This is the fixed half of a door hinge on a floor-standing oven. Two hinges, 660 mm apart, carry a door of 100 kg.
- Datum: the upright pin axis, 9 mm off the cabinet's side, and the hinge's mid-height.
- Cabinet: three M6 threads for countersunk screws, 43 mm behind the axis, at 0 and ±35 mm.
- Pin: 8 mm, pressed into this half, with 100 mm between its head and its clip.
- Door half: a knuckle of 16 mm diameter, 60 mm long over its bush flanges. Above and below the knuckle its plate starts 10 mm from the axis and runs to ±50 mm. The plate's outer face lies in a plane through the axis.
- The door must stop at 110° in the hinge, against a 100 N push 930 mm from the pin.
- With the door shut, each hinge takes 670 N sideways from its weight and 750 N forward from the seal's springs.
- 120 a year.

Two knuckles hold the pin on both sides of the door's knuckle. The gap between them is 60.2 mm, which leaves 0.2 mm of end play. The pin's hole is drilled and reamed through both in one pass, so they line up.

The stop is a ridge beside the knuckles. Its face is radial, lies 110° round from the shut door and reaches 13 mm from the axis. The door's plate lands on it flat between 10 and 13 mm, over 19.9 mm at each end. The push gives 100 × 930 / 11.5 = 8.1 kN, or about 4 kN a hinge, and 4,000 / (2 × 19.9 × 3) = 34 N/mm².

The plate is 9 mm thick and runs on 14 mm behind its screws. The push at the stop pries it off the cabinet, and that heel limits the pull: 100 × 930 / (2 × 14) = 3.3 kN, or 1.1 kN a screw.

Knuckles, ridge and plate are milled from one block of 304, in two set-ups, so no weld carries the door.

The part in OpenSCAD (millimetres):

```openscad
// Cabinet leaf. The ridge beside its knuckles stops the door leaf.

$fn = 96;

M6_CLEAR = 6.6;
M6_SINK = 13.44;
FACE_Y = 98;
DOOR_T = 92;
HINGE_LEAF = 9;
HINGE_H = 100;
KNUCKLE_R = 8;
KNUCKLE_H = 58;
HINGE_PIN = 8;
DOOR_SWING = 110;
CABINET_LEAF_W = 57;
LEAF_EDGE = 3;
LEAF_GAP = 10;
LEAF_CORNER = 3.5;
RIDGE_R = 13;
RIDGE_ROOT = 2;
BUSH_FLANGE = 1;
HINGE_Y = (DOOR_T + FACE_Y) / 2;
KEEPER_Y = 138;
FIXING_PITCH = 35;
FIXINGS = [-FIXING_PITCH, 0, FIXING_PITCH];

eps = 0.01;
ARC_STEPS = 16;

function unit(v) = v / norm(v);

function polar(radius, degrees) = radius * [cos(degrees), sin(degrees)];

// Points of the arc that rounds one corner.
function rounded(before, point, after, radius) =
    let (
        back = unit(before - point),
        ahead = unit(after - point),
        half = acos(back * ahead) / 2,
        inward = unit(back + ahead),
        centre = point + inward * radius / sin(half),
        middle = atan2(-inward[1], -inward[0]),
        reach = sign(cross(back, ahead)) * (90 - half)
    )
    [for (k = [0 : ARC_STEPS]) centre + polar(radius, middle + reach * (1 - 2 * k / ARC_STEPS))];

// A face through corners [u, v, radius].
module outline(points) {
    count = len(points);
    xy = [for (p = points) [p[0], p[1]]];
    polygon([
        for (k = [0 : count - 1])
            each points[k][2] == 0
                ? [xy[k]]
                : rounded(xy[(k + count - 1) % count], xy[k], xy[(k + 1) % count], points[k][2])
    ]);
}

module oblong(width, height, radius) {
    offset(r = radius)
        square([width - 2 * radius, height - 2 * radius], center = true);
}

// Fillet between the knuckle and the face of the ridge.
module ridge_root() {
    centre = [sqrt(pow(KNUCKLE_R + RIDGE_ROOT, 2) - pow(RIDGE_ROOT, 2)), RIDGE_ROOT];
    rotate(270 - DOOR_SWING)
        difference() {
            polygon([[0, -1], [centre[0], -1], centre, [0, 0]]);
            translate(centre) circle(RIDGE_ROOT);
        }
}

// Hole for ISO 10642 M6, down along +x.
module countersunk() {
    rotate([0, 90, 0]) {
        translate([0, 0, -eps]) cylinder(r = M6_CLEAR / 2, h = 20 + eps);
        translate([0, 0, -eps]) cylinder(r1 = M6_SINK / 2 + eps, r2 = 0, h = M6_SINK / 2 + eps);
    }
}

ridge = polar(RIDGE_R, 270 - DOOR_SWING);

module leaf() {
    difference() {
        linear_extrude(HINGE_H, center = true) {
            outline([
                [HINGE_LEAF, 0, 0],
                [HINGE_LEAF, CABINET_LEAF_W, 0],
                [0, CABINET_LEAF_W, LEAF_EDGE],
                [0, 32, 12],
                [ridge[0] + 1, ridge[1] + 4, LEAF_EDGE],
                [ridge[0], ridge[1], 0],
                [0, 0, 0]
            ]);
            circle(KNUCKLE_R);
            ridge_root();
        }

        translate([-RIDGE_R - eps, -1, 0])
            rotate([90, 0, 90])
                linear_extrude(RIDGE_R + HINGE_LEAF + 2 * eps)
                    oblong(2 * LEAF_GAP + 4, KNUCKLE_H + 2 * BUSH_FLANGE + 0.2, LEAF_CORNER);

        cylinder(r = HINGE_PIN / 2, h = HINGE_H + 2 * eps, center = true);

        for (z = FIXINGS)
            translate([0, KEEPER_Y - HINGE_Y, z]) countersunk();
    }
}

leaf();
```
